Under a drone's right wing is a bay for the aileron's servo. Its lid should carry the servo, so that both come out together.

Measured from the nose station on the boom's axis (x aft, y right, z up):

- Bay opening 48.4 x 66.4, corners 2.5, centred at x 365, y 446. Its frame seats the lid at z 17.4 and has M3 threads on a 40 x 58 pattern. The wing's skin is at about z 15.6.
- Servo: case 23 x 12 mm, lying on its side, shaft pointing outward along y at x 370.5. Lug holes 19.5 ahead of and 8.5 behind the shaft, for 1.7 x 7 mm screws.
- The 16 mm arm, 1.8 thick, hangs down at y 458.9 and swings 25° each way.
- Stall torque 0.2 N m.
- The servo's plug joins an extension socket, 9.2 x 4 x 7 mm, which must not rattle.
- Wet grass on landing. Six a year.

The lid fills the step between seat and skin with a flat PETG plate, 1.6 mm thick. It prints lying flat, with the posts up and no supports.

The servo lies on the plate. Its lugs are screwed to two posts 10 mm high, whose 1.45 mm pilots take the servo's own screws. At stall the torque puts 0.2 N m / 28 mm = 7 N on each screw, and the link pulls fore and aft with up to 14 N. Together they put less than 5 MPa across a post's layers, which is harmless.

The arm passes a slot 18 x 4.2 mm. At the plate's underside, 7.6 mm below the shaft, it sweeps about 13 mm, so it runs free. The slot stays open to damp.

A third, low post carries the extension socket, which is glued on. The servo can then be unplugged once the lid is off. Four M3 clearance holes match the frame.

The model, in CadQuery:

```python
"""Right servo cover."""

import cadquery as cq

BOND = 0.2
SLIDE = 0.3  # gap between the servo's case and each of its posts
M3_CLEAR = 3.4
CHANNEL_X = 365
BAY_Y = 446
BAY_SIZE = (48, 66)
BAY_R = 2.5
BAY_Z = 15.8
COVER_T = 1.6
BAY_SCREWS = (40, 58)
SERVO_X = (-17, 6)
SERVO_W = 12
LUG_HOLES = (-19.5, 8.5)
LUG_PILOT = 1.45  # for the servo's own 1.7 mm screws
SERVO_MID = sum(SERVO_X) / 2
ARM_Z = 12
ARM_T = 1.8
BAY_PLUG = (360, 422, 26)  # the aileron servo's plug, on a post of the cover
PLUGS = {  # along x, along y, the socket's height, how deep the plug goes in, the plug's grip
    "servo": (9.2, 4, 7, 6, 8),  # three pins at 2.54 mm
}


def around(middle, width):
    return middle - width / 2, middle + width / 2


def block(xs, ys, zs):
    """A box between these bounds."""
    size = [abs(b - a) for a, b in (xs, ys, zs)]
    return cq.Workplane(origin=(min(xs), min(ys), min(zs))).box(*size, centered=False)


AILERON_SERVO_AT = cq.Vector(CHANNEL_X - SERVO_MID, BAY_Y, BAY_Z + COVER_T + SERVO_W / 2)


def make_right_servo_cover():
    """The servo lies on it, screwed to two posts, and its arm reaches down through the slot."""
    at = AILERON_SERVO_AT
    cover = (
        cq.Workplane(origin=(CHANNEL_X, BAY_Y, BAY_Z))
        .rect(*BAY_SIZE)
        .extrude(COVER_T)
        .edges("|Z")
        .fillet(BAY_R)
        .faces(">Z")
        .workplane(origin=(CHANNEL_X, BAY_Y, 0))
        .rarray(*BAY_SCREWS, 2, 2)
        .hole(M3_CLEAR)
    )
    slot = (
        cq.Workplane(origin=(at.x, at.y + ARM_Z + ARM_T / 2, BAY_Z))
        .rect(18, ARM_T + 2.4)
        .extrude(COVER_T)
        .edges("|Z")
        .fillet(1)
    )
    cover = cover.cut(slot)
    for hole, end, way in zip(LUG_HOLES, SERVO_X, (-1, 1)):
        post = block(
            (at.x + end + way * SLIDE, at.x + hole + way * 3),
            (at.y - 7, at.y),
            (BAY_Z + COVER_T, at.z + 4),
        )
        pilot = cq.Workplane("XZ", origin=(at.x + hole, at.y, at.z)).circle(LUG_PILOT / 2).extrude(7)
        cover = cover.union(post.cut(pilot))
    x, y, z = BAY_PLUG
    plug_post = block(
        (x, x + PLUGS["servo"][2]),
        around(y, 6),
        (BAY_Z + COVER_T, z - (PLUGS["servo"][0] + BOND) / 2),
    )
    return cover.union(plug_post)


result = make_right_servo_cover()
```
